A coolant tank of 1.5 mm stainless 304 sheet, 160 mm wide and 270 mm long outside, needs a permanent, leak-tight top. Two removable plates close it: one carries a cooling coil, the other a pump with a 1.6 kg motor.

Datum is the middle of the tank's front edge.
- Coil plate: 160 mm wide, from 0 to 156 mm back. M4 screws come down through it 73 mm left and right, at 18, 78 and 138 mm.
- Pump plate: 160 mm wide, from 158 to 270 mm. M4 screws 73 mm left and right, at 176 and 252 mm.

Each plate seals on a flat rubber frame 13 mm wide, flush with the plate's edge. The coil, 126 mm across and centred at 78 mm, must pass through. So must the pump's foot, which reaches from 62 mm left to 46 mm right and from 172 to 256 mm back.

Inside are glycol-water or ethanol, down to −20 °C, without pressure. 1,000 a year.

I make it a flat plate of 304, laser cut, tapped, TIG welded to the tank and passivated. The same steel as the tank welds well and stands the coolant. The outline equals the tank's, 160 × 270 mm, so the seam runs along the outside edge where the torch reaches it.

The thickness is 4 mm because the screws thread straight into it: 4 / 0.7 gives 5.7 pitches of M4, where the tank's 1.5 mm sheet would give two. No loose nuts are needed inside the tank. The tapped holes open into the tank, past the rubber frames, so the screws go in with thread locker, which seals their threads.

Two openings leave a 13 mm land under each rubber frame. The front one, 134 × 130 mm, passes the coil with 2 mm front and back. The rear one, 134 × 86 mm, passes the pump's foot with 1 mm. Between them stays a 28 mm bar, two lands and the 2 mm between the plates. The ten tapped holes sit 7 mm from the outer edge and 6 mm from the opening.

The part in FreeCAD (millimetres):

```python
"""Tank lid. The origin is 120 mm in front of the middle of the tank's front edge, level with the lid's underside; y runs back."""

import FreeCAD as App
import Part
from FreeCAD import Vector

PLATE = 4
TANK_W = 160
TANK_L = 270
TANK_Y = 255
TANK_FRONT = TANK_Y - TANK_L / 2
TANK_REAR = TANK_Y + TANK_L / 2
COIL_PLATE = (TANK_W, 156)
PUMP_PLATE = (TANK_W, 112)
PLATE_R = 5
RIM = 13
COIL_Y = TANK_FRONT + COIL_PLATE[1] / 2
PUMP_Y = TANK_REAR - PUMP_PLATE[1] / 2
SCREW_X = 73
COIL_SCREWS = [(s * SCREW_X, COIL_Y + y) for s in (-1, 1) for y in (-60, 0, 60)]
PUMP_SCREWS = [(s * SCREW_X, PUMP_Y + y) for s in (-1, 1) for y in (-38, 38)]


def pierce(shape, places, d, reach=5):
    """Round holes through the wall at each place of the piece being built."""
    holes = [Part.makeCylinder(d / 2, 2 * reach, Vector(x, y, -reach)) for x, y in places]
    return shape.cut(holes)


def opening(plate):
    return plate[0] - 2 * RIM, plate[1] - 2 * RIM


lid = Part.makeBox(TANK_W, TANK_L, PLATE, Vector(-TANK_W / 2, TANK_FRONT, 0))
for plate, y in ((COIL_PLATE, COIL_Y), (PUMP_PLATE, PUMP_Y)):
    w, l = opening(plate)
    window = Part.makeBox(w, l, 3 * PLATE, Vector(-w / 2, y - l / 2, -PLATE))
    corners = [e for e in window.Edges if abs(e.Vertexes[0].Z - e.Vertexes[1].Z) > PLATE]
    lid = lid.cut(window.makeFillet(PLATE_R, corners))

result = pierce(lid, COIL_SCREWS + PUMP_SCREWS, 4)
Part.show(result)
```
